Buoyancy blocks on a subsea vehicle are held down by M16 stainless rods, and the blocks are too soft to be clamped directly. This part stands round each rod on the aluminium deck, and must carry a steel washer, 66 mm outside and 17 mm bore, at 630 mm above that deck. The filling of the block leaves it a 40 mm hole, in which it is set in paste; the block's shell above the filling, which is the last 25 mm below the washer, has a hole of only 30.25 mm for it. Each rod is tightened to 5 kN, everything is soaked in sea water, and 80 are needed a year.

The clamping force has to go from washer to deck without passing through the block, so this is a plain tube that is exactly as long as that distance, 630 mm.

Phenolic laminate tube is stiff in compression and doesn't conduct, so it adds no third metal between the stainless rod and the aluminium deck. It only needs sawing to length; both ends are square and the part has no other features.

The outside is 30 mm, which passes through the shell's 30.25 mm hole and leaves 5 mm of paste all round in the 40 mm hole. The bore is 20 mm, so the rod has 2 mm of play on each side for threading it down into the deck. The wall of 5 mm gives 393 mm² of section, and 5 kN presses on that with 13 MPa. A free tube this slender might bow under such a load; the paste along its length keeps it straight.

CAD program (build123d, mm):

```python
"""Sleeve."""

from collections import defaultdict
from math import radians, tan
from build123d import *

FLOAT_H = 700
RECESS_DEPTH = 70
SLEEVE_D = 30
SLEEVE_WALL = 5
SLEEVE_LENGTH = FLOAT_H - RECESS_DEPTH
SEAT_ANGLE = 15


def drill(holes):
    """Cuts holes into the part that is being built; like holes are one feature."""
    alike = defaultdict(list)
    for hole in holes:
        alike[hole._replace(at=None)].append(Plane(hole.at, z_dir=hole.along))
    for hole, places in alike.items():
        r, major = hole.d / 2, max(hole.thread, hole.d) / 2
        mouth = [(hole.sink / 2, 0), (major, hole.sink / 2 - major)] if hole.sink else [(major, 0)]
        if hole.seat:
            wide, deep = hole.seat
            narrow = wide / 2 - deep * tan(radians(SEAT_ANGLE))
            mouth = [(wide / 2, 0), (narrow, deep), (major, deep + narrow - major)]
        above = [(hole.spot / 2, -hole.spot_depth - 2), (hole.spot / 2, 0)] if hole.spot else [(mouth[0][0], -1)]
        thread = [(major, hole.thread_depth), (r, hole.thread_depth)] if hole.thread else []
        with BuildPart(mode=Mode.PRIVATE) as tool:
            turned([(0, above[0][1]), *above, *mouth, *thread, (r, hole.depth), (0, hole.depth + 0.6 * r)])
        with Locations(*places):
            add(tool.part, mode=Mode.SUBTRACT)


def turned(profile, mode=Mode.ADD):
    """Revolves a half section of (radius, z) points about z."""
    with BuildSketch(Plane.XZ, mode=Mode.PRIVATE) as half:
        Polygon(*profile, align=None)
    revolve(half.sketch, Axis.Z, mode=mode)


d = SLEEVE_D
wall = SLEEVE_WALL
length = SLEEVE_LENGTH
holes = ()

with BuildPart() as tube:
    with BuildSketch():
        Circle(d / 2)
        Circle(d / 2 - wall, mode=Mode.SUBTRACT)
    extrude(amount=length)
    drill(holes)

result = tube.part
```
